Please design the lid for a round motor cover on a take-out robot. It is welded edge to edge onto a rolled stainless band of 157 mm inside diameter and 1.2 mm wall. Use the band's top edge as datum. The motor's end, 56 mm across, rises 5 mm above it. Above the lid a carriage comes down to 43 mm over the datum. Towards the column, a fixed block stands 84 mm from the axis, between 9 and 29 mm up. Oil drips and plastic granules fall on the lid, and they should not collect there more than can be helped. It carries no load beyond a hand leaning on it. The seam will be ground flush. 300 a year.

A round, closed shell with a weld edge suits spinning. At 300 a year the former is cheap, while a deep-drawing tool would not pay. The sheet is 304, 1.2 mm thick, like the band, so the butt seam joins equal edges and grinds flush.

An 8 mm skirt, its lower 6.3 mm straight, keeps the seam away from the bend. Above it a cone rises 22 mm at about 31 degrees to a flat top about 84 mm across, so most drips and granules run off, and the cone stiffens the thin sheet. The bends have 3 mm inside radius, which lets the metal follow the former.

The lid is 31.2 mm high, 12 mm under the carriage, and its 79.7 mm outside radius clears the block by 4 mm. The motor's end has 25 mm of air above it.

The model, in build123d:

```python
"""Shroud cap."""

import math
from build123d import *

SHROUD_BORE = 157
SHROUD_T = 1.2
SKIRT_H = 8
CONE_H = 22
CONE_TOP = 84
SPIN_R = 3


def shroud_cap_outline(wall):
    """The cap's inside (wall = 0) or outside, from the axis to the rim."""
    slope = math.atan2(CONE_H, (SHROUD_BORE - CONE_TOP) / 2)
    top = (CONE_TOP / 2 + wall * math.tan(slope / 2), SKIRT_H + CONE_H + wall)
    eave = (SHROUD_BORE / 2 + wall, SKIRT_H + wall * math.tan((math.pi / 2 - slope) / 2))
    return [(0, top[1]), top, eave, (eave[0], 0)]


with BuildPart() as cap:
    with BuildSketch(Plane.XZ):
        with BuildLine():
            FilletPolyline(*shroud_cap_outline(0), radius=SPIN_R)
            FilletPolyline(*shroud_cap_outline(SHROUD_T), radius=SPIN_R + SHROUD_T)
            for end in (0, -1):
                Line(shroud_cap_outline(0)[end], shroud_cap_outline(SHROUD_T)[end])
        make_face()
    revolve(axis=Axis.Z)

result = cap.part
```
